- Guides a focused laser beam and a stream of clean air onto a wafer; the air keeps debris off the lens.
- Datum: lower face of the block that holds it. The block is 43 mm thick, with a 23 mm air passage on the beam's axis.
- The beam is 8 mm across at the lens and narrows over 90 mm to a focus 49 mm below the datum.
- Suction feet beside it reach 27.5 mm below the datum, starting 45 mm from the axis. The tip must stay above their ends.
- Exposed to hot debris and fumes. It gets dirty and must be changed by hand, without disturbing the lens.
- 12 a year, plus spares.

The beam sets the bore. Ten millimetres below the block it is 8 × 39/90 = 3.5 mm across, and at the tip 2.6 mm. A 4 mm outlet clears it and still keeps the air jet narrow. Above that the bore opens to 16 mm, so air arrives with little loss.

The tip ends 20 mm below the block, 7.5 mm higher than the suction feet, so they would touch first. Outside, the nozzle tapers from 30 mm to 8 mm, which leaves space for fumes to be drawn off sideways.

It screws in with an M24 × 1 thread on an 11 mm stem. The fine pitch gives several turns in a short length, and the 30 mm rim seats on the block and gives a grip for the fingers.

Stainless steel 304 stands hot debris and cleaning; an anodised surface would wear off. The piece is round throughout: turned from bar, drilled, threaded and passivated.

CAD program (CadQuery, mm):

```python
"""Nozzle."""

import math
import cadquery as cq

NOZZLE_THREAD = 24
NOZZLE_STEM = 11
NOZZLE_PROFILE = [(2, -20), (4, -20), (15, -6), (15, 0), (NOZZLE_THREAD / 2, 0), (NOZZLE_THREAD / 2, NOZZLE_STEM - 1), (NOZZLE_THREAD / 2 - 1, NOZZLE_STEM), (8, NOZZLE_STEM), (8, -8),
                  (2, -8 - 6 / math.tan(math.radians(70)))]


def turned(profile):
    return cq.Workplane("XZ").polyline(profile).close().revolve(360, (0, 0), (0, 1))


nozzle = turned(NOZZLE_PROFILE)

result = nozzle
```
